We need the first gear of a toy servo, the one on the motor shaft. Five servos a robot and 100,000 robots a year make 500,000.

Heights are from the gearbox deck that the motor hangs under.

- The shaft is 1 mm thick, with a knurl of 1.08 mm, and ends 2.0 mm above the deck. The gear must grip it without slipping or glue, and must not rub on the deck.
- It drives an acetal wheel: 36 teeth, module 0.3, 20° pressure angle, profile shift -0.35, centre distance 6.9 mm. That wheel's teeth stand from 0.3 to 1.3 mm above the deck. The ratio is 3.6 to 1.
- Another wheel passes overhead 4.1 mm above the deck.

The motor runs at up to 10,000 rpm and gives 2.8 mN m when stalled. It should be quiet, since children hold it close to their ears.

A ratio of 3.6 to a 36-tooth wheel fixes ten teeth at module 0.3, a pitch diameter of 3 mm. Ten plain teeth would be undercut, so I shift the profile by +0.35, which cancels the wheel's -0.35 and keeps the centre distance. The root circle grows to 2.46 mm, which leaves 0.73 mm of wall round the 1 mm bore.

The tooth force at stall is 2.8 / 1.5 = 1.9 N. On 1 mm of face that is roughly 18 MPa at the root, within reach of nylon. PA6 runs quietly against acetal, and it gives enough for the 1.08 mm knurl to bite as the gear is pressed on.

The gear starts 0.1 mm above the deck and is 2.6 mm long. Its bore is blind, 1.9 mm deep, so the shaft's end stops it at the right height. The closed end, 0.7 mm thick, takes the mould's gate in its centre, clear of the teeth.

The model, in CadQuery:

```python
"""Motor pinion. It is pressed on until the shaft meets the floor of its bore. The gear's axis is z, and the deck's top lies at z = -11."""

import math
import cadquery as cq

LEAD_IN = 0.3
DECK_TOP = -11
MOTOR_SHAFT_D = 1
MOTOR_SHAFT_END = -9
MODULES = (0.4, 0.3, 0.3, 0.3)
PINION_TEETH = (10, 10, 10, 10)
PINION_TOPS = (-2.7, -5.45, -7.05, -8.3)
SHIFT, BACKLASH, PRESSURE_ANGLE = 0.35, 0.08, 20
END_PLAY = 0.1


def polar(r, angle):
    return r * math.cos(math.radians(angle)), r * math.sin(math.radians(angle))


def bore(d, mouth, floor, lead=LEAD_IN):
    """A hole along z, with a lead-in at its mouth."""
    r = d / 2
    lead_end = mouth + math.copysign(lead, floor - mouth)
    return (
        cq.Workplane("XZ")
        .polyline([(0, mouth), (r + lead, mouth), (r, lead_end), (r, floor), (0, floor)])
        .close()
        .revolve(360, (0, 0), (0, 1))
    )


def gear_outline(level, module, teeth, shift):
    """Involute spur teeth with fully rounded roots, the first one on +x."""
    pitch_r = module * teeth / 2
    base_r, root_r = pitch_r * math.cos(math.radians(PRESSURE_ANGLE)), pitch_r - module * (1.25 - shift)
    tip_r = pitch_r + module * min(1 + shift, 1.25)
    middle_r = (base_r + tip_r) / 2

    def involute(r):
        angle = math.acos(min(1, base_r / r))
        return math.tan(angle) - angle

    def half(r):
        thickness = math.pi / 2 + 2 * shift * math.tan(math.radians(PRESSURE_ANGLE)) - BACKLASH
        return math.degrees(thickness / teeth + involute(pitch_r) - involute(r))

    outline = cq.Workplane("XY", origin=(0, 0, level)).moveTo(*polar(base_r, -half(base_r)))
    for middle in (k * 360 / teeth for k in range(teeth)):
        outline = (
            outline
            .threePointArc(polar(middle_r, middle - half(middle_r)), polar(tip_r, middle - half(tip_r)))
            .lineTo(*polar(tip_r, middle + half(tip_r)))
            .threePointArc(polar(middle_r, middle + half(middle_r)), polar(base_r, middle + half(base_r)))
            .threePointArc(polar(root_r, middle + 180 / teeth), polar(base_r, middle + 360 / teeth - half(base_r)))
        )
    return outline.close()


def pinion(stage, low):
    return gear_outline(low, MODULES[stage], PINION_TEETH[stage], SHIFT).extrude(PINION_TOPS[stage] - low)


PINION_FOOT = DECK_TOP + END_PLAY

result = pinion(3, PINION_FOOT).cut(bore(MOTOR_SHAFT_D, PINION_FOOT, MOTOR_SHAFT_END))
```
